A pool robot needs extra lift inside its hull so that it weighs little under water. The lift goes against the two end walls, left and right of the middle, in stacks of three like pieces: 12 a machine, 18,000 a year. Each piece should lift about 2.4 N.

Take x from the machine's centre plane and z from the middle of a steel strip on the front end wall; the rear one has no strip but takes the same pieces. The strip reaches x = 128 and z = ±12, and stands 4 mm proud with screw ends behind it. The hull's side wall is at x = 271. The end wall starts to curve below z = -46, and a lip of the deck hangs down to z = 58. Filter baskets stand 45 mm from the wall; leave at least 8 mm there for the water they pass. Pressure reaches 0.5 bar.

Closed-cell foam gives lift without a sealed shell, and a flat outline can be stamped from sheet with a steel-rule die, which suits 18,000 pieces.

Each piece is 12 thick, so a stack of three is 36 deep and leaves about 9 for the water from the filters. The outline runs from x = 12 to 268 and from z = -45 to 57, which uses nearly the whole flat part of the wall.

A notch 30 high, reaching to x = 131, passes round the steel strip with 3 mm to spare, so the first layer lies flat on the wall and can be bonded over its whole face. What remains is about 22,500 mm2 x 12 mm = 270 cm3, or 2.65 N of displaced water. The foam's own weight comes off that: at 60 kg/m3 a piece weighs 16 g, or 0.16 N, and lifts about 2.5 N, only 0.1 N over the need. If the foam loses more than 3.5% of its volume when squeezed at 5 m, the piece lifts less than 2.4 N there; how much it loses must be tested before the foam is chosen.

The part in build123d (millimetres):

```python
"""Trim float, drawn flat: x from the machine's centre plane, height along y from the strip's middle, thickness along z.
TRIM_Z and SADDLE_Z are heights above the pool floor; SADDLE_Z is that of the strip's middle."""

import math
from build123d import *

SOFT_R = 5
SADDLE_Z = 118
STRIP = (256, 24, 4)
TRIM_T = 12
TRIM_X = (12, 268)
TRIM_Z = (73, 175)


def outline(corners, plane=Plane.XY):
    """A closed wire through corners (u, v) or (u, v, radius)."""
    points, turns, edges = [Vector(c[0], c[1]) for c in corners], [], []
    for k, (corner, p) in enumerate(zip(corners, points)):
        if len(corner) < 3 or not corner[2]:
            turns.append([p])
            continue
        a, b = (points[k - 1] - p).normalized(), (points[(k + 1) % len(points)] - p).normalized()
        half, r = math.acos(a.dot(b)) / 2, corner[2]
        turns.append([p + a * (r / math.tan(half)), p + (a + b).normalized() * (r / math.sin(half) - r), p + b * (r / math.tan(half))])
    turns = [[plane.from_local_coords(p) for p in turn] for turn in turns]
    for turn, following in zip(turns, turns[1:] + turns[:1]):
        if len(turn) == 3:
            edges.append(Edge.make_three_point_arc(*turn))
        edges.append(Edge.make_line(turn[-1], following[0]))
    return Wire(edges)


def prism(wire, way):
    return Solid.extrude(Face(wire), way)


def trim_edge():
    """A trim float lies against an end wall, round the backing strip."""
    (x0, x1), (z0, z1), u, v = TRIM_X, [z - SADDLE_Z for z in TRIM_Z], STRIP[0] / 2 + 3, STRIP[1] / 2 + 3
    return [(*corner, SOFT_R) for corner in ((x0, z0), (x1, z0), (x1, z1), (x0, z1), (x0, v), (u, v), (u, -v), (x0, -v))]


with BuildPart() as foam:
    add(prism(outline(trim_edge()), (0, 0, TRIM_T)))

result = foam.part
```
